- Carries a small roller that guides a thin steel sealing strip through a carriage. Four per product, two upright and two upside down: 1,200 a year.
- Datum: the flat seat, and the roller's axis 8.5 mm above it.
- Roller: 12 mm in diameter, 72 mm long, on a 5 mm pin that goes in from the side.
- The strip is 96 mm wide, wider than the roller, and may touch only the roller.
- Seat threads: two M3, 60 mm apart, 10 mm to one side of the axis.
- Room: 7 mm from the axis on the side away from the screws; 98 mm along the axis.
- The strip presses with no more than 60 N. Dust.

A light bracket with two pin holes in line is a natural sheet part. I cut it from 1.5 mm stainless 304 and bend up two ears. It needs no coating in the dust.

- The ears stand 73 mm apart inside, which leaves the roller 1 mm of side play.
- Their tops are rounded at 4.5 mm about the pin. The roller's radius is 6 mm, so the strip passes 1.5 mm clear of the ears.
- The base is 1.5 mm thick and leaves 1 mm under the roller.
- Toward the screws the frame runs 15 mm from the axis, which gives the 3.4 mm holes room. On the other side it ends at 4.5 mm, within the 7 mm allowed.
- Pin holes are 5.2 mm, so the pin slides in by hand.
- The frame is symmetrical from left to right, so one piece serves all four places.

CAD program (CadQuery, mm):

```python
"""Roller frame."""

import cadquery as cq


def pair(a, b):
    return [(-a, b), (a, b)]


CLEARANCE = {3: 3.4, 4: 4.5, 5: 5.5, 6: 6.6, 8: 9.0, 10: 11.0}

ROLLER_BORE = 5.2
FRAME_SHEET, FRAME_GAP, FRAME_AXIS, FRAME_EAR, FRAME_TAIL, FRAME_LOW, FRAME_SCREW_X, FRAME_SCREW_Y = 1.5, 73, 8.5, 4.5, 15, 8, 30, 10


def folded(gap, thick, height, length):
    """A strip bent into a U, one thickness in the inner radius, centred on y."""
    outer = (
        cq.Workplane("XY")
        .box(gap + 2 * thick, length, height, centered=(True, True, False))
        .edges("|Y and <Z")
        .fillet(2 * thick)
    )
    inner = (
        cq.Workplane("XY", origin=(0, 0, thick))
        .box(gap, length, height, centered=(True, True, False))
        .edges("|Y and <Z")
        .fillet(thick)
    )
    return outer.cut(inner)


def frame_ear():
    """Side view of a roller frame: y along the stroke, z up from its seat."""
    return (
        cq.Workplane("YZ")
        .moveTo(0, FRAME_AXIS + FRAME_EAR)
        .lineTo(-FRAME_TAIL, FRAME_LOW)
        .lineTo(-FRAME_TAIL, 0)
        .lineTo(FRAME_EAR, 0)
        .lineTo(FRAME_EAR, FRAME_AXIS)
        .tangentArcPoint((0, FRAME_AXIS + FRAME_EAR), relative=False)
        .close()
        .moveTo(0, FRAME_AXIS)
        .circle(ROLLER_BORE / 2)
    )


top = 2 * FRAME_AXIS
frame = (
    folded(FRAME_GAP, FRAME_SHEET, top, 2 * FRAME_TAIL)
    .intersect(frame_ear().extrude(FRAME_GAP, both=True))
    .copyWorkplane(cq.Workplane("XY", origin=(0, 0, FRAME_SHEET)))
    .pushPoints(pair(FRAME_SCREW_X, -FRAME_SCREW_Y))
    .hole(CLEARANCE[3])
)

result = frame
```
